A palm-sized indoor quadcopter needs a glossy top cover over its electronics. Millimetres; datum on the floor below the aircraft's middle, z up, nose toward -y.

- Guard rings: centres (±22.5, ±23), outside radius 17.2, tops at z 23. Don't touch them.
- Fixing posts: (±17.5, 0), tops at z 24.6, pilot holes for 1.4 tapping screws with heads 2.7 wide and 1.15 high. A rubber spool 5 across stands 0.3 proud round each and must be pressed level.
- Frame rests: z 22.6 at y ±17.5, from 5.1 outward on both sides.
- Electronics reach z 26.4. An antenna's tip leans on the cover from below at (0, -12, 32).
- A light strip, 14.84 x 1.64 with round ends, is cemented in flush at (0, -21.3).
- Loads: 10 N down at y -24; falls of 1.5 m.
- 50,000 a year, from a mould without side cores.

The cover has to fill the cross-shaped gap between four rings and weigh little. I injection mould it in ABS, which polishes well and takes cement, with a 0.95 mm wall, near the thinnest that fills.

The sides are hollow arcs of radius 17.45 about the rotor centres, which leaves about 0.3 mm to the rings at the rim. They lean 6 degrees, so the part leaves a straight-opening mould. The rim lies at z 22.7, 0.1 above the rests, so a push on the nose goes into the frame. Nose, tail and wing tips hang lower, to z 19.5.

The spine arches to z 34, which clears the antenna except at its tip. Two wells, 3.1 mm wide with 1 mm floors, sink the screw heads. Their bosses are 5 mm across underneath and cover the rubber spools. The strip's slot is 15 x 1.8 mm, for 0.08 mm of play all round.

The model, in CadQuery:

```python
"""Canopy."""

import math
import cadquery as cq

ROTOR_X, ROTOR_Y = 22.5, 23
DRAFT = 1
COLLAR_Z = 15
POST_AT = 17.5
POST_TOP = 21.4
DAMPER_LIP = 1.2
BOARD_T = 0.8
BOARD_Z = POST_TOP + DAMPER_LIP
SPIGOT_TOP = BOARD_Z + BOARD_T + DAMPER_LIP
SHELL, LEAN, SHOULDER_R = 0.95, 6, 1.8  # the wall is near the thinnest that fills in ABS
RIM_Z, APRON_Z, APRON_X, APRON_Y = 22.7, 19.5, 20.2, 26.8
FLANK_R, NOSE_Y, NOSE_R, WING_X, WING_R, CORNER_R = 17.45, 30.7, 7, 22, 11, 2.8
WELL_D, WELL_FLOOR, SCREW_HOLE, WELL_DEPTH, WELL_EDGE, ROOT_R = 3.1, 1, 1.8, 5, 0.25, 0.3
ROOF_X = (0, 2.5, 4.4, 5.5, 6.3, 7.1, 8.1, 10, 17, 25)
ROOF = {  # y: the roof's height at each ROOF_X; the spine steps down to the wings in a crease
    -32: (25.8, 25.5, 24.8, 24.2, 23.7, 23.3, 23.0, 22.7, 21.8, 21.2),
    -24: (29.7, 29.4, 28.6, 27.8, 27.0, 26.3, 25.9, 25.4, 23.6, 21.8),
    -16: (32.2, 32.0, 31.3, 30.5, 29.6, 28.8, 28.4, 27.8, 25.5, 22.8),
    -8: (33.6, 33.4, 32.8, 32.1, 31.3, 30.5, 30.1, 29.5, 27.3, 24.1),
    0: (34.0, 33.8, 33.3, 32.7, 32.0, 31.3, 30.9, 30.3, 28.0, 24.6),
    8: (33.7, 33.5, 32.9, 32.3, 31.6, 30.8, 30.1, 29.2, 26.1, 22.9),
    16: (32.4, 32.2, 31.6, 31.0, 30.4, 29.7, 28.9, 27.6, 24.2, 21.5),
    24: (30.0, 29.8, 29.2, 28.7, 28.2, 27.7, 27.0, 25.8, 22.8, 20.8),
    32: (25.4, 25.2, 24.7, 24.3, 24.0, 23.6, 23.2, 22.4, 21.0, 20.2)}
WINDOW_Y, WINDOW_L, WINDOW_W = -21.3, 15, 1.8


def slope(degrees):
    return math.tan(math.radians(degrees))


def roof(inset):
    """All that lies under the canopy's arched spine and falling wings, less a wall of that thickness."""
    stations, sections = list(ROOF), []
    for k, y in enumerate(stations):
        before, after, row = stations[max(k - 1, 0)], stations[min(k + 1, len(stations) - 1)], []
        for i, x in enumerate(ROOF_X):
            a, b = max(i - 1, 0), min(i + 1, len(ROOF_X) - 1)
            along = (ROOF[after][i] - ROOF[before][i]) / (after - before)
            across = (ROOF[y][b] - ROOF[y][a]) / (ROOF_X[b] - ROOF_X[a]) if x else 0
            drop = inset * math.hypot(1, along, across) / (1 + across ** 2)
            row.append((x + drop * across, y, ROOF[y][i] - drop))
        points = [cq.Vector(-x, y, z) for x, y, z in row[:0:-1]] + [cq.Vector(*p) for p in row]
        arch = cq.Edge.makeSpline(points, parameters=[-x for x in ROOF_X[:0:-1]] + list(ROOF_X))
        skirt = cq.Wire.makePolygon([
            points[-1],
            cq.Vector(points[-1].x, y, COLLAR_Z),
            cq.Vector(points[0].x, y, COLLAR_Z),
            points[0],
        ])
        sections.append(cq.Wire.assembleEdges([arch, *skirt.Edges()]))
    return cq.Solid.makeLoft(sections)


def toward(start, end, distance):
    """The point at that distance from start, on the line through end."""
    length = math.dist(start, end)
    return tuple(s + (e - s) * distance / length for s, e in zip(start, end))


def plan(z, inset):
    """The canopy's outline at a height, with its leaning walls moved in by the inset."""
    inset += (z - RIM_Z) * slope(LEAN)
    wing, flank, nose = (WING_X - WING_R, 0), (ROTOR_X, ROTOR_Y), (0, NOSE_Y - NOSE_R)

    # centres of the rounded corners at the wing tips and at the nose
    span = math.dist(wing, flank)
    ux, uy = (flank[0] - wing[0]) / span, (flank[1] - wing[1]) / span
    a = ((WING_R - CORNER_R) ** 2 - (FLANK_R + CORNER_R) ** 2 + span ** 2) / (2 * span)
    h = math.sqrt((WING_R - CORNER_R) ** 2 - a ** 2)
    tip = (wing[0] + a * ux + h * uy, wing[1] + a * uy - h * ux)
    prow_x = ROTOR_X - FLANK_R - CORNER_R
    prow = (prow_x, nose[1] + math.sqrt((NOSE_R - CORNER_R) ** 2 - prow_x ** 2))

    side = ROTOR_X - FLANK_R - inset
    quarter = [
        toward(nose, prow, NOSE_R - inset),
        (side, prow[1]),
        (side, ROTOR_Y),
        toward(flank, tip, FLANK_R + inset),
        toward(wing, tip, WING_R - inset),
    ]
    half = quarter + [(x, -y) for x, y in reversed(quarter)]
    points = half + [(-x, -y) for x, y in half]
    corner, hollow = CORNER_R - inset, -(FLANK_R + inset)
    bends = [corner, 0, hollow, corner, WING_R - inset, corner, hollow, 0, corner, NOSE_R - inset]

    outline = cq.Workplane("XY", origin=(0, 0, z)).moveTo(*points[0])
    for point, bend in zip(points[1:] + points[:1], 2 * bends):
        outline = outline.radiusArc(point, bend) if bend else outline.lineTo(*point)
    return outline.close().val()


def hood(inset=0):
    """The canopy as a solid, or with an inset the room inside it."""
    walls = cq.Solid.makeLoft([plan(APRON_Z, inset), plan(ROOF[0][0] + 0.5, inset)], True)
    return (
        cq.Workplane(obj=walls)
        .intersect(cq.Workplane(obj=roof(inset)))
        .faces(">Z").edges().fillet(SHOULDER_R - inset)
    )


def ring_relief():
    """What is cut from the canopy's skirt where it passes the rings; nose, tail and wing tips stay as aprons."""
    height = RIM_Z - APRON_Z + 1
    flare = height * slope(LEAN)
    return (
        cq.Workplane("XY", origin=(0, 0, APRON_Z - 1))
        .rect(2 * (APRON_X + flare), 2 * (APRON_Y + flare))
        .workplane(offset=height)
        .rect(2 * APRON_X, 2 * APRON_Y)
        .loft(ruled=True)
    )


def post_cones(z, radius):
    """Drafted cones over the two wing posts, wider at the top."""
    cone = cq.Solid.makeCone(radius, radius + WELL_DEPTH * slope(DRAFT), WELL_DEPTH)
    return (
        cq.Workplane("XY", origin=(0, 0, z))
        .rarray(2 * POST_AT, 1, 2, 1)
        .eachpoint(lambda loc: cone.moved(loc), True)
    )


def round_post_edges(body, reach, radius):
    """Round the edges where the cones over the posts meet the roof."""
    def at_post(e):
        middle = e.positionAt(0.5)
        return e.geomType() == "BSPLINE" and math.hypot(abs(middle.x) - POST_AT, middle.y) < reach

    return body.edges().filter(at_post).fillet(radius)


def canopy_outside():
    """The solid canopy with its two screw wells."""
    body = hood().cut(post_cones(SPIGOT_TOP + WELL_FLOOR, WELL_D / 2))
    body = round_post_edges(body, WELL_D / 2 + 0.1, WELL_EDGE)
    holes = (
        cq.Workplane("XY", origin=(0, 0, SPIGOT_TOP))
        .rarray(2 * POST_AT, 1, 2, 1)
        .circle(SCREW_HOLE / 2)
        .extrude(WELL_FLOOR)
    )
    return body.cut(holes)


def canopy_inside():
    """The room under the canopy, less the bosses that seat on the wing posts."""
    body = hood(SHELL).cut(post_cones(SPIGOT_TOP, WELL_D / 2 + SHELL))
    return round_post_edges(body, WELL_D / 2 + SHELL + 0.1, ROOT_R)


def strip(y, length, width):
    """An upright bar with round ends, along the nose."""
    return (
        cq.Workplane("XY", origin=(0, 0, RIM_Z))
        .center(0, y)
        .slot2D(length, width, 90)
        .extrude(ROOF[0][0] - RIM_Z)
    )


def window_slot():
    return strip(WINDOW_Y, WINDOW_L, WINDOW_W)


def make_canopy():
    return canopy_outside().cut(canopy_inside()).cut(ring_relief()).cut(window_slot())


result = make_canopy()
```
